Porcelain posts can't be threaded reliably, so each end of an insulating post gets a metal thread, cemented in.

With the porcelain's end face as datum:
- The pocket is 34 mm in diameter and 27 mm deep. Leave about 3 mm for cement at the side and the bottom.
- The outer face must stand 3 mm above the porcelain, so that bolted parts clamp on metal only.
- M10 bolts enter 10.9 to 15.5 mm, depending on the joint. None may bottom.
- Liquid cement must not reach the thread.
- Pull on the post: up to 300 N. The thread must not turn in the cement when its bolt is tightened or loosened with a spanner.
- It stands outdoors, in a ventilated cabinet.

Production is 3,000 pieces a year.

This is a small round part with a thread, made 3,000 times a year, so it is turned from free-cutting steel bar and zinc-plated against damp.

The pocket less its cement leaves a body of 28 mm diameter, 24 mm deep. With the 3 mm that stands proud, the insert is 27 mm long. A bolt then squeezes the mounted part against the steel face, and its tension never reaches the cement or the porcelain.

A groove 4.15 mm wide and 1.5 mm deep keys the insert against pull. The cement in it shears over π × 28 × 4.15, or 365 mm², so 300 N gives about 0.8 MPa. The knurled outside resists the turning of the bolt, which a round groove can't.

The hole is blind. Its M10 thread is 18 mm deep, 2.5 mm more than the longest bolt needs, and the drilling goes to 21 mm. The 6 mm of steel left below keeps the cement out.

CAD program (CadQuery, mm):

```python
"""Standoff insert."""

import cadquery as cq

INSERT_D, INSERT_L, INSERT_T, INSERT_TAP, INSERT_DRILL = 28, 24, 3, 18, 21
KEY_D = 25
KEY_W = 4.15
KEY_Z = 14


def ring(bore, outside, t):
    return cq.Workplane("XY").circle(outside / 2).circle(bore / 2).extrude(t)


def insert_blank():
    return (
        cq.Workplane("XY", origin=(0, 0, INSERT_T))
        .circle(INSERT_D / 2)
        .extrude(-(INSERT_T + INSERT_L))  # knurled, drawn plain
        .cut(ring(KEY_D, INSERT_D, KEY_W).translate((0, 0, -KEY_Z)))  # keys into the cement
    )


result = (
    insert_blank()
    .faces(">Z")
    .workplane()
    .hole(10, INSERT_TAP)
    .faces(">Z")
    .workplane()
    .hole(8.5, INSERT_DRILL)
)
```
